Design the underside covering of a model aircraft's left outer wing panel. From the leading edge at the aircraft's centre line, it starts on the middle of a rib 305 mm out and ends flush with the tip at 910 mm; its rear edge lies on a spar 343.3 mm aft. The underside is flat to 44.8 mm from the front, then curves up through radii of 175, 30 and 12 mm to meet the upper skin 15.9 mm above the flat. A servo frame of 48 × 57 mm with 5 mm corners shows through, centred 207.5 mm aft and 573.5 mm out. Bottle pylons are held by M3 screws 85 and 151 mm aft, at 329 and 508 mm out, each pylon pulling 16 N. The screws run into inserts in printed blocks of 80 × 20 mm, which lie against the skin's inside, hook over the wing's spar and are glued to it. With a 20 mm carbon spar, the panel carries up to 46 N m at its inner end. Two a year, flown outdoors.

At two a year a moulded skin would cost a mould, so this one is 0.6 mm birch aircraft plywood. It is laser-cut flat, steamed over a form and painted against damp.

The face grain runs along the span. That is the direction of the bending stress, and it also lets the sheet curl more easily round the nose, where the radius falls to 12 mm. The sheet ends where the nose stands vertical, so the upper skin meets it edge to edge.

The servo opening is 48.6 × 57.6 mm, which leaves 0.3 mm round the frame. Four 3.4 mm holes pass the pylon screws. The screws pull on the printed blocks inside, which hand the load to the spar, so the thin sheet is only clamped and needs no local thickening. All openings lie in the flat part and can be cut before forming.

The model, in CadQuery:

```python
"""Left lower skin."""

import math
import cadquery as cq

GLUE = 0.1  # bond line
PLAY = 0.3  # room round the servo frame
SPAN = 1820
NOSE_R = 12  # the tightest that plywood is rolled to
UNDER = [(175, 10), (30, 15), (NOSE_R, 65)]  # radius and turn, from the flat underside to the nose
SKIN = 0.6
JOINT_Y = 305
CUTTER_R = 5  # corners of the servo frame
AILERON_X = 345
AILERON_ROOT = 272
AILERON_SERVO_X = -200
PYLON_X, PYLON_Y = -118, (329, 508)
PYLON_SCREW_DX = 33
HINGE_GAP = 1.7
SERVO_OFFSET = 7.5
FRAME, FRAME_Y = (48, 57, 12), -17.5  # servo frame and its middle


def sin(angle):
    return math.sin(math.radians(angle))


def cos(angle):
    return math.cos(math.radians(angle))


def trace(start, heading, steps, inset=0):
    """A run of tangent lines and arcs, each step a length or (radius, degrees to the left), moved to the left by inset."""
    (x, z), run = start, []
    for step in steps:
        if isinstance(step, tuple):
            r, turn = math.copysign(*step), step[1]
            cx, cz = x - r * sin(heading), z + r * cos(heading)
            marks = [(cx + r * sin(a), cz - r * cos(a), a) for a in (heading, heading + turn / 2, heading + turn)]
        else:
            marks = [(x, z, heading), (x + step * cos(heading), z + step * sin(heading), heading)]
        run.append([(u - inset * sin(a), v + inset * cos(a)) for u, v, a in marks])
        x, z, heading = marks[-1]
    return run


def backward(run):
    return [points[::-1] for points in run[::-1]]


def draw(sketch, run):
    """Continue a sketch along a run."""
    for points in run:
        if len(points) == 3:
            sketch = sketch.threePointArc(*points[1:])
        else:
            sketch = sketch.lineTo(*points[1])
    return sketch


def strip(course, thickness, y):
    """The section of a sheet laid along a course."""
    outside = trace(*course)
    inside = backward(trace(*course, thickness))
    sketch = cq.Workplane("XZ", origin=(0, y, 0)).moveTo(*outside[0][0])
    sketch = draw(sketch, outside).lineTo(*inside[0][0])
    return draw(sketch, inside).close()


def both(half):
    return -half, half


UNDER_RUN = trace((0, 0), 0, UNDER)[-1][-1][0]
TIP_Y = SPAN / 2
WING_REAR = AILERON_X - HINGE_GAP
AILERON_Y = (AILERON_ROOT + TIP_Y) / 2


def under_course(rear):
    return (-rear, 0), 0, [rear - UNDER_RUN, *UNDER]


def servo_window(x, y, depth):
    """The opening for a servo frame whose shaft lies at x and whose arm lies at y."""
    return (
        cq.Workplane("XY", origin=(x - SERVO_OFFSET, y + FRAME_Y, -20))
        .rect(FRAME[0] + 2 * PLAY, FRAME[1] + 2 * PLAY)
        .extrude(20 + depth)
        .edges("|Z")
        .fillet(CUTTER_R + PLAY)
    )


def pylon_holes(depth):
    return (
        cq.Workplane("XY", origin=(0, 0, -20))
        .pushPoints([(PYLON_X + dx, y) for y in PYLON_Y for dx in both(PYLON_SCREW_DX)])
        .circle(1.7)
        .extrude(20 + depth)
    )


OUTER_SKIN_Y = (JOINT_Y + GLUE / 2, TIP_Y)
depth = 60

result = (
    strip(under_course(WING_REAR), SKIN, OUTER_SKIN_Y[0])
    .extrude(OUTER_SKIN_Y[0] - OUTER_SKIN_Y[1])
    .cut(servo_window(AILERON_SERVO_X, AILERON_Y, depth))
    .cut(pylon_holes(depth))
)
```
